Children will grab this toy robot by its ears, so the left one must stand a pull of 90 N straight out. Datum is the ear's hub on the flat side of the head. The head's two shells close together here, front and rear, and leave a window 14.9 mm high and 12.3 mm long round the hub, in a wall 2 mm thick in the front shell, whose lip reaches 1.2 mm past the seam, and 1.5 mm thick in the rear one. A grey cap, 25.5 mm across, covers the hub; it has two 2.4 mm pegs, 8.5 mm ahead and behind. The ear is a pointed fin and may reach 52 mm above the hub. Its tip, in another colour, is a separate piece that begins at a line that rises from 33 mm at the ear's front edge to 34.5 mm over the hub, then to 40.5 mm at 9 mm behind it, and runs level to the rear. The yearly number is 60,000.

The window is open until the head closes, so the ear can have rigid hooks larger than the window. Two hooks, 12 mm wide, pass through it, and their barbs reach 1.95 mm behind its upper and lower edges. Only the front shell's thicker wall and its lip meet them, over 7.2 mm of their width. With 90 N at the hub they press on 2 × 7.2 × 1.95 = 28 mm², or 3.2 MPa. Pulled at its point, the ear rocks on its lower edge, and the upper hook takes 90 × 71 / 29.4 = 217 N, or 15 MPa. This presses 1.12 mm out from the hook, on 7.2 mm of the barb's width. A barb 1.65 mm thick would bend at about 74 MPa, where ABS yields at about 40, so the barbs are 2.5 mm thick, which gives about 32 MPa. The hooks are 4.3 mm thick, because the 217 N also press 3.3 mm beside their middle: on the same 7.2 mm, bending and pull come to 32 + 7 = 39 MPa, against some 140 MPa in a hook of 1.7 mm. This is just under yield, but leaves out the other 4.8 mm of the hook's width, which carry a part. A 1.1 mm web joins the hooks, so neither can bend toward the other and let go.

Barbs would normally need slides in the mould. Instead, two pins of the mould's cavity reach them through openings in the hub, and the cap hides these.

The fin is solid ABS, about 5 mm deep. Under the tip it runs on as a 1.2 mm backing, set in from the edge so that the tip's colour wraps round it. A 2.4 mm peg places the tip.

It is solid because of a pull at its point. Just above the hub, 30 mm below the point, 90 N bend the fin with 90 × 30 = 2700 N mm. An open shell with a 1.4 mm wall has a section modulus of about 20 mm³ there, which gives 135 MPa, so it would hold only some 27 N. The solid fin has about 120 mm³, which gives 22 MPa. The fin's highest stress is beside the openings for the mould's pins, 43 mm below the point: 90 × 43 = 3870 N mm on about 115 mm³, or 34 MPa.

At the tip's lower edge, some 15 mm below the point, the backing alone would bend at over 200 MPa. The tip is therefore fixed with ABS cement all over, on the backing and along its lower edge, and the two bend as one at about 20 MPa. The backing then pulls with about 400 N on 125 mm² of cement, or 3.2 MPa, which it holds.

The price is a slow moulding: 5 to 6.5 mm of ABS cool for about a minute and a half, or 1500 hours a year for 60,000 ears from one cavity. The gate is on the hub, where the ear is thickest, and is trimmed flush under the cap. The first mouldings must show how far the fin's face sinks.

The part in CadQuery (millimetres):

```python
"""Left ear, lying on its flat side: from the hub, x is rearward, y up and z away from the head."""

from math import radians, sin, tan
import cadquery as cq

RIB = 1.1
DRAFT = 1.0
FINE_DRAFT = 0.6  # on ribs, bosses and bores
SEAM_WALL = 2
EAR_DEPTH = 5.2
EAR_SLOPE = 1.5  # the fin thins toward its tip
EAR_RIM = [(-21, -21, 20.5), (21, -21, 20.5), (21, 14, 90), (15, 53.8, 3), (-21, 25, 45)]
EAR_FACE = [(-17.5, -14.5, 16), (17.5, -14.5, 16), (17.5, 14, 85), (13.4, 50.3, 1.5), (-17.5, 23.5, 42)]
EAR_TIP = [(-30, 30, 0), (0, 34.5, 0), (9, 40.5, 0), (30, 40.5, 0), (30, 60, 0), (-30, 60, 0)]
EAR_STEP, EAR_STEP_INSET = 2.6, 1.6  # the ledge round the fin's raised face
EAR_CAP_D = 25.5
EAR_PAD, EAR_BACKING = 6.5, 1.2
EAR_HOOK = (6, 3, 7.3, 9.4)  # half width, inner face, outer face, barb
EAR_BARB = 2.5  # thickness, into the head
EAR_CAP_PEGS = [(8.5, 0), (-8.5, 0)]
EAR_TIP_PEG = (10, 44.5)
PIN_D = 2.4  # locating pegs of the trims


def legs(corners):
    """Each corner with its radius and the directions to its two neighbours."""
    points = [cq.Vector(x, y, 0) for x, y, _ in corners]
    for k, (p, corner) in enumerate(zip(points, corners)):
        yield p, corner[2], (points[k - 1] - p).normalized(), (points[(k + 1) % len(points)] - p).normalized()


def inset(corners, by):
    """A counter-clockwise outline moved inward."""
    moved = []
    for p, r, back, on in legs(corners):
        a, b = cq.Vector(back.y, -back.x, 0), cq.Vector(-on.y, on.x, 0)
        q = p + (a + b) * (by / (1 + a.dot(b)))
        moved.append((q.x, q.y, r and max(r - by * (1 if on.cross(back).z > 0 else -1), 0.3)))
    return moved


def outline(corners, z=0):
    """Straights and tangent arcs through the corners."""
    bends, lift = [], cq.Vector(0, 0, z)
    for p, r, back, on in legs(corners):
        half, p = back.getAngle(on) / 2, p + lift
        bends.append((p + back * (r / tan(half)), p + (back + on).normalized() * (r / sin(half) - r), p + on * (r / tan(half)), r))
    edges = []
    for (start, middle, end, r), following in zip(bends, bends[1:] + bends[:1]):
        if r:
            edges.append(cq.Edge.makeThreePointArc(start, middle, end))
        edges.append(cq.Edge.makeLine(end, following[0]))
    return cq.Wire.assembleEdges(edges)


def prism(corners, z0, z1, draft=DRAFT):
    """The outline at z0, drawn to z1 and narrowing by the draft."""
    if not draft:
        return cq.Workplane(obj=cq.Solid.extrudeLinear(outline(corners, z0), [], cq.Vector(0, 0, z1 - z0)))
    top = inset(corners, abs(z1 - z0) * tan(radians(draft)))
    return cq.Workplane(obj=cq.Solid.makeLoft([outline(corners, z0), outline(top, z1)], True))


def rib(x0, x1, y0, y1, tip, root):
    """A wall of this plan at its tip, thickening toward its root."""
    width, height = abs(x1 - x0), abs(y1 - y0)
    grow = 2 * abs(root - tip) * tan(radians(FINE_DRAFT))
    return (
        cq.Workplane("XY", origin=((x0 + x1) / 2, (y0 + y1) / 2, tip))
        .rect(width, height)
        .workplane(offset=root - tip)
        .rect(width + grow, height + grow)
        .loft(ruled=True)
    )


def peg(x, y, d, tip, root, draft=0):
    """A round post or core pin, d across at its tip and thickening toward its root."""
    length = abs(root - tip)
    place = cq.Plane(origin=(x, y, tip), xDir=(0.6, 0.8, 0), normal=(0, 0, root - tip))
    if not draft:
        return cq.Workplane(place).circle(d / 2).extrude(length)
    cone = cq.Solid.makeCone(d / 2, d / 2 + length * tan(radians(draft)), length)
    return cq.Workplane(obj=cone.moved(cq.Location(place)))


def slab(z0, z1):
    return cq.Workplane("XY", origin=(0, 0, z0)).rect(600, 600).extrude(z1 - z0)


def pillow(rim, face, depth, full=0.85, slope=0, start=-3):
    """A half shell's skin, lofted from its rim at z = 0 over to a flat face at depth."""
    width, height = max(p[0] - q[0] for p, q in zip(rim, face)), depth - start
    shoulder = cq.Edge.makeBezier([
        cq.Vector(0, 0, 0),
        cq.Vector(0, full * height, 0),
        cq.Vector((1 - full) * width, height - 0.04 * width, 0),
        cq.Vector(width, height, 0),
    ])
    sections, steps = [], 24
    for k in range(steps + 1):
        point = shoulder.positionAt(k / steps)
        inward, z = point.x / width, start + point.y
        corners = [tuple(a + (b - a) * inward for a, b in zip(p, q)) for p, q in zip(rim, face)]
        section = outline(inset(corners, z * tan(radians(DRAFT))))
        sections.append(section.moved(cq.Location((0, 0, z), (1, 0, 0), -slope * max(z, 0) / depth)))
    return cq.Workplane(obj=cq.Solid.makeLoft(sections))


def ear_skin():
    beside_face = slab(EAR_STEP, 10).cut(prism(inset(EAR_RIM, EAR_STEP_INSET), EAR_STEP, EAR_DEPTH + 1, 8))
    return pillow(EAR_RIM, EAR_FACE, EAR_DEPTH, slope=EAR_SLOPE, start=-1).cut(beside_face)


def ear_backing():
    return prism(inset(EAR_RIM, 1.2), -1, EAR_BACKING, 0)


def make_left_ear():
    half, inner, outer, barb = EAR_HOOK
    end = -SEAM_WALL - 0.35 - EAR_BARB
    ear = (
        ear_skin()
        .intersect(slab(0, 20))  # solid, to stand a pull at its point
        .union(peg(0, 0, EAR_CAP_D + 1, EAR_PAD, EAR_DEPTH - 0.6, 68))  # the hub's shallow cone
        .cut(prism(EAR_TIP, -1, 10, -DRAFT).cut(ear_backing()))
        .union(peg(*EAR_TIP_PEG, PIN_D, EAR_BACKING + 1.5, 0.5))
    )
    for way in (1, -1):
        ear = ear.union(rib(-half, half, way * inner, way * barb, end, EAR_DEPTH - 0.7))
    ear = ear.union(rib(-RIB / 2, RIB / 2, -inner, inner, end, EAR_DEPTH - 0.7))  # the web braces each hook on the other

    # where the web meets the hooks and the ear's flat side
    web_roots = cq.selectors.BoxSelector((-RIB, -inner - 0.2, end + 1), (RIB, inner + 0.2, 1))
    ear = ear.edges(web_roots).fillet(RIB / 2)

    # The mould's way in to the barbs; the hub cap hides it.
    for way in (1, -1):
        ear = ear.cut(rib(-half - 0.6, half + 0.6, way * outer, way * (barb + 0.6), -SEAM_WALL - 0.35, 10))
    for x, y in EAR_CAP_PEGS:
        ear = ear.cut(peg(x, y, PIN_D + 0.1, 3, 10))
    return ear


result = make_left_ear()
```
